Please design the fixed axle for a guide roller on a lifting carriage; 40 a year.

It stands square on a 6 mm cheek plate that has a hole of 8.2 mm, or 9 mm where the roller is adjusted. It carries two ball bearings, 12 x 28 x 8 mm, side by side, with the middle of the pair 28 mm from the plate. Their inner rings have a shoulder diameter of 17 mm. The roller around them has a 27.9 mm bore, open toward the plate, and ends 40.5 mm from it; nothing may stand out beyond that. At that end a lip 4.5 mm thick, with a 23 mm hole, holds the outer rings.

The rail loads the roller with up to 1 kN across the axis and up to 510 N toward the plate. The 510 N acts about 22 mm off the axis, on the rail's side, and can come without the 1 kN. The roller has to come off for service.

I turn it from 6061-T6 bar in one piece, held by an M8 screw through the plate.

The foot is 20 mm across, to stand firmly on the plate. A 16 mm step ends 20 mm up and places the bearings. It is smaller than the 17 mm shoulder, so it touches only the inner ring, and it takes the push toward the plate. The circlip at 36 mm only keeps the bearings on. The tip ends at 39.5 mm, 1 mm inside the roller.

The 12 mm journal is most stressed at its root. The 1 kN, 8 mm away, gives 1,000 x 8 / 170 = 47 MPa; the side load alone gives 510 x 22 / 170 = 66 MPa. They bend it opposite ways, so they don't add up, and either is easy for this alloy.

The M8 thread is 16 mm deep and its drill goes to 19 mm. Its full width stops 1 mm before the journal begins; only its point, 2 mm long, runs 1 mm into the root. The cone is 3.5 mm wide there and takes less than 1% off the section's strength, so the stresses above stand.

The model, in CadQuery:

```python
"""Roller stud."""

import cadquery as cq

TRACK_TUBE = (40, 25, 3)
TAP_DRILL = {3: 2.5, 4: 3.3, 5: 4.2, 6: 5, 8: 6.8, 10: 8.5}
STUD_THREAD = (16, 19)
B6001 = (12, 28, 8, 17)
INNER_Y = 100
TRACK_W = INNER_Y + TRACK_TUBE[1] / 2
CHEEK_W = 128
ROLLER_TREAD = TRACK_TUBE[1] + 0.5
ROLLER_LIP = (23, 4.5)
ROLLER_W = TRACK_W + 0.5 - ROLLER_TREAD  # inner face of the rollers
STUD_D = 20
STUD_STEP = (16, 2.5)
STUD_GROOVE = 11.5
STUD_CLIP_T = 1
STUD_CLIP_Z = CHEEK_W - ROLLER_W - ROLLER_LIP[1]


def turn(half_section):
    """Revolves a half section of (diameter, z) about Z."""
    points = [(d / 2, z) for d, z in half_section]
    return cq.Workplane("XZ").polyline(points).close().revolve(360, (0, 0), (0, 1))


d, clip = B6001[0], STUD_CLIP_Z
step = clip - 2 * B6001[2]
collar, land, end = step - STUD_STEP[1], clip + STUD_CLIP_T + 0.1, clip + 3.5
thread, drilled = STUD_THREAD

result = (
    turn([(0, 0), (STUD_D, 0), (STUD_D, collar - 0.5), (STUD_D - 1, collar), (STUD_STEP[0], collar), (STUD_STEP[0], step), (d, step),
          (d, clip), (STUD_GROOVE, clip), (STUD_GROOVE, land), (d, land), (d, end - 0.5), (d - 1, end), (0, end)])
    .faces("<Z").workplane(origin=(0, 0, 0)).hole(8, thread)
    .faces("<Z").workplane(origin=(0, 0, 0)).hole(TAP_DRILL[8], drilled)
)
```
